- Carries every unit of a portable transformer, wired by hand before the cover goes on.
- Datum: ground under the middle; x forward, y across, z up, mm.
- Cover: 138 wide inside, top at z 176.5, bend radius 11. M4 screws: x ±116, z 102.5 and x ±73.5, z 16 each side; x ±116, y 0 on top.
- Front face, x 122, as (y, z): toggle opening 14×24 (0, 125), M3 screws (±9.5, 104/146); 35 mm sockets (±41, 140), M4 screws z 115/165; 31 mm sockets (±41, 44/82), M4 screws z 21.35/104.65; 10 mm necks (0, 84), (±11, 48).
- Rear face, x −122: strain reliefs, flats level, 22×19.8 (42, 45) and 8×7.3 (−10, 49), for 0.8–1.6 mm panels; 100 N pull each.
- Underside z 10: feet, M4, (±100, ±42).
- Transformer stands at x −56.5/42.5, y ±52.5; 275 N when snatched up.
- Dusty sites; 3,000 a year; no press die this large.

The fitter needs room for both hands, so floor, front and rear are one piece, open at the top and sides. With no die this large, it is turret punched and bent from DC01 steel, then powder coated. The 1.2 mm sheet suits the strain reliefs. Studs can be welded to it, so the floor stays unpierced under the transformer.

Held by front and rear alone, a flat floor 134 mm wide would see 130 N × 79.5 mm / 32 mm³ = 320 MPa and bend. Side flanges 14 mm high bring that to about 75 MPa.

These flanges and those on the panels also seat the cover. Their ten 5.4 mm holes take clinch nuts; only 1.5 mm from the bends, they are drilled after bending. The panels' top corners are cut off by 5 mm, as square ones would hit the cover's bend. Drawn collars give the feet's screws 2.5 mm of thread instead of 1.2 mm.

The part in CadQuery (millimetres):

```python
"""Chassis."""

import cadquery as cq

FOOT_H = 10
CASE_L, CASE_W, CASE_TOP = 244, 140, 177.5
COVER_T = 1
SCREW_IN, MID_SCREW_Z, LOW_SCREW_X = 6, 102.5, 73.5
M4 = 4
M3_CLEAR, M4_CLEAR = 3.4, 4.5
COVER_PLAY = 0.2
CHASSIS_T, CHASSIS_R, FLANGE = 1.2, 0.6, 14
FLOOR_FLANGE_L, TOP_FLANGE_W, SIDE_FLANGE_Z = 212, 110, (26, 145)  # the side flanges end where the cover's sides still give
PANEL_CORNER, COLLAR_H, CLINCH_HOLE = 5, 1.3, 5.4
CHASSIS_W, CHASSIS_TOP, FLOOR = CASE_W - 2 * (COVER_T + COVER_PLAY), CASE_TOP - COVER_T, FOOT_H + CHASSIS_T
PANEL_X, END_SCREW_X, LOW_SCREW_Z = CASE_L / 2, CASE_L / 2 - SCREW_IN, FOOT_H + SCREW_IN
SIDE_SCREWS = [(s * x, z) for x, z in ((END_SCREW_X, MID_SCREW_Z), (LOW_SCREW_X, LOW_SCREW_Z)) for s in (-1, 1)]
FEET = [(x, y) for x in (-100, 100) for y in (-42, 42)]
BREAKER_AT = (0, 125)
BREAKER_CUT = (14, 24)
BREAKER_SCREWS = [(y, z) for y in (-9.5, 9.5) for z in (-21, 21)]
COLUMNS = (-41, 41)
SOCKET_PLAY = 0.6
OUTLETS_AT = [(y, 63) for y in COLUMNS]
SOCKET_D, SOCKET_PITCH, OUTLET_SCREWS = 31, 38, 83.3
LOCKING_AT = [(y, 140) for y in COLUMNS]
LOCKING_D = 35
LOCKING_SCREWS = 50
PROTECTORS_AT = [(-11, 48), (11, 48)]
LAMP_AT = (0, 84)
LAMP_HOLE = 10.2
CORD_AT = (42, 45)
CORD_HOLE = (22, 19.8)
EARTH_LEAD_AT = (-10, 49)
EARTH_LEAD_HOLE = (8, 7.3)
FRONT = cq.Workplane("YZ", origin=(PANEL_X, 0, 0))

BREAKER_HOLES = [(BREAKER_AT[0] + y, BREAKER_AT[1] + z) for y, z in BREAKER_SCREWS]
OUTLET_HOLES = [(y, z + s * pitch / 2) for places, pitch in ((OUTLETS_AT, OUTLET_SCREWS), (LOCKING_AT, LOCKING_SCREWS)) for y, z in places for s in (-1, 1)]
SOCKETS = [(y, z + s * SOCKET_PITCH / 2) for y, z in OUTLETS_AT for s in (-1, 1)]
FRONT_HOLES = {M3_CLEAR: BREAKER_HOLES, M4_CLEAR: OUTLET_HOLES, LAMP_HOLE: [LAMP_AT, *PROTECTORS_AT], SOCKET_D + SOCKET_PLAY: SOCKETS, LOCKING_D + SOCKET_PLAY: LOCKING_AT}

height, bend = CHASSIS_TOP - FOOT_H, CHASSIS_R + CHASSIS_T


def folded_ring(workplane, width, height, length):
    """A box folded from the chassis' sheet, open at both ends."""
    outer, inner = [
        workplane.rect(width - 2 * bend, height - 2 * bend).offset2D(r).extrude(length / 2, both=True)
        for r in (bend, CHASSIS_R)
    ]
    return outer.cut(inner)


def flatted_hole(workplane, d, flats):
    return workplane.circle(d / 2).extrude(CHASSIS_T).intersect(workplane.rect(2 * d, flats).extrude(CHASSIS_T))


# floor, front and rear
chassis = folded_ring(
    cq.Workplane("XZ", origin=(0, 0, FOOT_H + height / 2)), CASE_L, height, CHASSIS_W - 2 * bend
).cut(cq.Workplane(origin=(0, 0, CHASSIS_TOP)).box(CASE_L - 2 * FLANGE, CASE_W, 2 * FLANGE))

# the panels' corners clear the cover's bends
corner = (
    cq.Workplane("YZ")
    .polyline([
        (TOP_FLANGE_W / 2, CHASSIS_TOP + 1),
        (TOP_FLANGE_W / 2, CHASSIS_TOP - bend),
        (CHASSIS_W / 2 - bend - PANEL_CORNER, CHASSIS_TOP - bend),
        (CHASSIS_W / 2 - bend, CHASSIS_TOP - bend - PANEL_CORNER),
        (CHASSIS_W / 2, CHASSIS_TOP - bend - PANEL_CORNER),
        (CHASSIS_W / 2, CHASSIS_TOP + 1),
    ])
    .close()
    .extrude(CASE_L, both=True)
)
chassis = chassis.cut(corner).cut(corner.mirror("XZ"))

# the floor's flanges
floor_flanges = folded_ring(
    cq.Workplane("YZ", origin=(0, 0, FOOT_H + FLANGE)), CHASSIS_W, 2 * FLANGE, FLOOR_FLANGE_L
).cut(
    cq.Workplane(origin=(0, 0, FOOT_H + FLANGE)).box(CASE_L, CASE_W, 2 * FLANGE, centered=(True, True, False))
)

# the panels' flanges
side_flange_l, side_flange_mid = SIDE_FLANGE_Z[1] - SIDE_FLANGE_Z[0], sum(SIDE_FLANGE_Z) / 2
panel_flanges = folded_ring(
    cq.Workplane(origin=(0, 0, side_flange_mid)), CASE_L, CHASSIS_W, side_flange_l
).cut(cq.Workplane(origin=(0, 0, side_flange_mid)).box(CASE_L - 2 * FLANGE, CASE_W, 2 * side_flange_l))
chassis = chassis.union(floor_flanges).union(panel_flanges)

# collars for the feet, drawn out of the sheet and tapped
chassis = chassis.union(
    cq.Workplane(origin=(0, 0, FLOOR)).pushPoints(FEET).circle((M4 + CHASSIS_T) / 2).extrude(COLLAR_H)
).cut(
    cq.Workplane(origin=(0, 0, FOOT_H)).pushPoints(FEET).circle(M4 / 2).extrude(CHASSIS_T + COLLAR_H)
)

# for clinch nuts
chassis = chassis.cut(
    cq.Workplane("XZ").pushPoints(SIDE_SCREWS).circle(CLINCH_HOLE / 2).extrude(CASE_W / 2, both=True)
).cut(
    cq.Workplane(origin=(0, 0, CHASSIS_TOP))
    .pushPoints([(-END_SCREW_X, 0), (END_SCREW_X, 0)])
    .circle(CLINCH_HOLE / 2)
    .extrude(-CHASSIS_T)
)

# front panel
chassis = chassis.cut(FRONT.pushPoints([BREAKER_AT]).rect(*BREAKER_CUT).extrude(-CHASSIS_T))
for d, places in FRONT_HOLES.items():
    chassis = chassis.cut(FRONT.pushPoints(places).circle(d / 2).extrude(-CHASSIS_T))

# rear panel
for place, hole in ((CORD_AT, CORD_HOLE), (EARTH_LEAD_AT, EARTH_LEAD_HOLE)):
    chassis = chassis.cut(flatted_hole(cq.Workplane("YZ", origin=(-PANEL_X, *place)), *hole))

result = chassis
```
